A small touch screen sits in the side wall of a robot, its bezel outside and its case inside. Two of these parts, one at each end, keep it from falling out.

1. Wall: 1.5 mm steel, opening 173 x 95 mm.
2. Screen: 0.42 kg; the case is 172 mm long and reaches 24 mm behind the wall's outer face.
3. The case's back has M4 threads 72 mm from its centre lengthwise, 20 mm above and below the middle.
4. Finger pressure is taken by the bezel; the clamps only hold the screen in.
5. The screen must come out again with a hex key from inside.
6. 400 a year.

The bezel already stops the screen from going in, so all that is needed is something that bears on the inside of the wall. An angle folded from 1.5 mm galvanised sheet does it. One leg lies on the case's back under two M4 screws; the edge of the other stands on the wall.

The standing leg reaches 22.5 mm forward of the case's back: 24 mm less the wall. It runs 2.5 mm clear of the case and lands 2 mm beyond the opening's edge. A width of 60 mm spans both screws, which go through 4.5 mm holes.

No squeeze is designed in. A leg folded short leaves the screen loose and needs a shim.

CAD program (CadQuery, mm):

```python
"""Screen clamp. Screwed to the back of the service screen; the edge of its leg bears on the inside of the wall.

The origin is the screen's middle on the wall's outer face; x runs along the screen, y up the wall and z out of it.
"""

import cadquery as cq


def both(*points):
    """Each point below the screen's middle (-y), then above it (+y)."""
    return [(x, side * y) for x, y in points for side in (-1, 1)]


CLEAR = {3: 3.4, 4: 4.5, 5: 5.5, 6: 6.6, 8: 9, 10: 10.5}  # clearance holes
THIN = 1.5
SCREEN_CASE = (172, 94, 24)
SCREEN_SCREWS, SCREEN_CLAMP_W = (72, 20), 60

x, back = SCREEN_CASE[0] / 2 + 4, -SCREEN_CASE[2] - THIN
section = [
    (SCREEN_SCREWS[0] - 10, back),
    (x, back),
    (x, -THIN),
    (x - THIN, -THIN),
    (x - THIN, back + THIN),
    (SCREEN_SCREWS[0] - 10, back + THIN),
]
clamp = (
    cq.Workplane("XZ")
    .polyline(section)
    .close()
    .extrude(SCREEN_CLAMP_W / 2, both=True)
    # the bend, inside and outside
    .edges(cq.selectors.NearestToPointSelector((x - THIN, 0, back + THIN)))
    .fillet(THIN)
    .edges(cq.selectors.NearestToPointSelector((x, 0, back)))
    .fillet(2 * THIN)
    .copyWorkplane(cq.Workplane("XY", origin=(0, 0, back + THIN)))
    .pushPoints(both(SCREEN_SCREWS))
    .hole(CLEAR[4])
)

result = clamp
```
